- Frames the front sockets of a small computer on a robot's roof, seen through a window in the computer's housing.
- Datum: roof surface and the robot's centre line; x to the right seen from the front, then height.
- The housing's front wall is 0.2 mm ahead; its window runs from x = −62 to 62 and from height 15 to 46. The computer's face is 1.2 mm behind the panel's front.
- Sockets: button 6 mm at (−54, 32); supply 9 × 6.6 at (−36.5, 32.5); network 15.8 × 8.4 at (−14.5, 35.5), latch below; USB 13.8 × 5.2 at (10, 28) and (10, 38.5); display 16.2 × 5.6 at (36, 34).
- Lamps at height 20: x = −56.5, −36.5, −14.5, 5, 14.5. Two more small openings: a 2 mm hole at (23, 33) and a slot of 4.5 × 1.5 at (34, 20.5).
- M3 screws come up through the roof at x = −46 and 33, 13 mm behind the front. The computer's underside is 15 mm up.
- Plugs are pushed in daily. 20 a year.

Only 1.2 mm lies between the panel's front and the computer, so the sheet is 1.2 mm aluminium and fills that space: a plug pushed askew presses the panel against the computer instead of bending it.

It is an L, laser-cut and bent once. The face is 132 × 51 mm and reaches above and below the window. A 20 mm foot runs back under the computer, with two M3 clinch nuts on top, where 15 mm of height is free and no nut has to be held.

Every socket opening is 0.7 mm larger all round than the socket's mouth, to take up the scatter between computer and roof. The two USB openings still keep 3.9 mm of metal between them. The lamps show through 2 mm holes, and two slits of 31 × 1.8 mm lie above the sockets.

A face that ends at x = 51.5 leaves a strip of the window 10.5 mm wide open at the right, and dirt or a plug that misses its socket gets into the housing beside the computer. So face and foot run on to x = 66, which makes them 132 mm wide and covers the window's edge by 4 mm, as at the left. White paint makes the openings easy to find.

The part in FreeCAD (millimetres):

```python
"""Port panel."""

import math

import FreeCAD as App
import Part
from FreeCAD import Vector

CLINCH = {3: (4.2, 6.3, 1.5), 4: (5.4, 7.9, 2), 5: (6.4, 8.7, 2)}  # self-clinching nuts: hole, body, height
TRAY_T = 1.2
HOUSING_FRONT = -102
HOUSING_T = 2.5
PORT_PANEL_X, PORT_PANEL_H, PORT_PANEL_FOOT = (-66, 66), 51, 20  # 4 past the window at each side
PORT_PANEL_Y = HOUSING_FRONT + HOUSING_T + 0.2
PORT_SCREWS = [(x, PORT_PANEL_Y + 13) for x in (-46, 33)]
BUTTON_PORT, POWER_PORT, NETWORK_PORT, DISPLAY_PORT = (-54, 32), (-36.5, 32.5), (-14.5, 35.5), (36, 34)
USB_PORTS = [(10, 28), (10, 38.5)]
LAMPS = [(x, 20) for x in (-56.5, -36.5, -14.5, 5, 14.5)]


def round_face(y, point, r):
    """Upright disc at y, centred on point (x, height)."""
    x, z = point
    circle = Part.Circle(Vector(x, y, z), Vector(0, -1, 0), r)
    return Part.Face(Part.Wire(circle.toShape()))


def rectangle_face(y, point, width, height):
    """Upright rectangle at y, centred on point (x, height)."""
    x, z = point
    a, b = width / 2, height / 2
    corners = [(x - a, z - b), (x + a, z - b), (x + a, z + b), (x - a, z + b), (x - a, z - b)]
    return Part.Face(Part.makePolygon([Vector(u, y, v) for u, v in corners]))


def slot_face(y, point, width, height):
    """Upright slot with round ends at y, centred on point (x, height); width is overall."""
    x, z = point
    r = height / 2
    a = width / 2 - r
    p1, p2 = Vector(x - a, y, z - r), Vector(x + a, y, z - r)
    p3, p4 = Vector(x + a, y, z + r), Vector(x - a, y, z + r)
    return Part.Face(Part.Wire([
        Part.LineSegment(p1, p2).toShape(),
        Part.Arc(p2, Vector(x + a + r, y, z), p3).toShape(),
        Part.LineSegment(p3, p4).toShape(),
        Part.Arc(p4, Vector(x - a - r, y, z), p1).toShape(),
    ]))


def bent_strip(x, height, foot, t):
    """Section of a bent sheet at x: t thick, with an inside radius of t at the corner."""
    r = 2 * t
    k = math.sqrt(0.5)
    p = [Vector(x, *yz) for yz in (
        (0, height), (0, r), (r, 0), (foot, 0),
        (foot, t), (r, t), (t, r), (t, height),
    )]
    outer = Vector(x, r - r * k, r - r * k)
    inner = Vector(x, r - t * k, r - t * k)
    return Part.Face(Part.Wire([
        Part.LineSegment(p[0], p[1]).toShape(),
        Part.Arc(p[1], outer, p[2]).toShape(),
        Part.LineSegment(p[2], p[3]).toShape(),
        Part.LineSegment(p[3], p[4]).toShape(),
        Part.LineSegment(p[4], p[5]).toShape(),
        Part.Arc(p[5], inner, p[6]).toShape(),
        Part.LineSegment(p[6], p[7]).toShape(),
        Part.LineSegment(p[7], p[0]).toShape(),
    ]))


def port_openings(y, grow):
    """Mouths of the computer's sockets: 5.5 mm supply jack, RJ45, two USB-A, DisplayPort."""
    x, z = NETWORK_PORT
    return [
        round_face(y, BUTTON_PORT, 3 + grow),
        slot_face(y, POWER_PORT, 9 + 2 * grow, 6.6 + 2 * grow),
        rectangle_face(y, NETWORK_PORT, 15.8 + 2 * grow, 8.4 + 2 * grow),
        rectangle_face(y, (x, z - 4), 4 + 2 * grow, 3.6 + 2 * grow),
        *[rectangle_face(y, p, 13.8 + 2 * grow, 5.2 + 2 * grow) for p in USB_PORTS],
        rectangle_face(y, DISPLAY_PORT, 16.2 + 2 * grow, 5.6 + 2 * grow),
    ]


section = bent_strip(PORT_PANEL_X[0], PORT_PANEL_H, PORT_PANEL_FOOT, TRAY_T)
panel = section.extrude(Vector(PORT_PANEL_X[1] - PORT_PANEL_X[0], 0, 0))

openings = port_openings(TRAY_T, 0.7)
openings += [round_face(TRAY_T, p, 1) for p in (*LAMPS, (23, 33))]
openings.append(slot_face(TRAY_T, (34, 20.5), 4.5, 1.5))
openings += [slot_face(TRAY_T, p, 31, 1.8) for p in ((-26, 45), (8.5, 45))]  # air slits
for opening in openings:
    panel = panel.cut(opening.extrude(Vector(0, -TRAY_T, 0)))

for x, y in PORT_SCREWS:
    panel = panel.cut(Part.makeCylinder(CLINCH[3][0] / 2, TRAY_T, Vector(x, y - PORT_PANEL_Y, 0)))

result = panel.removeSplitter()
Part.show(result)
```
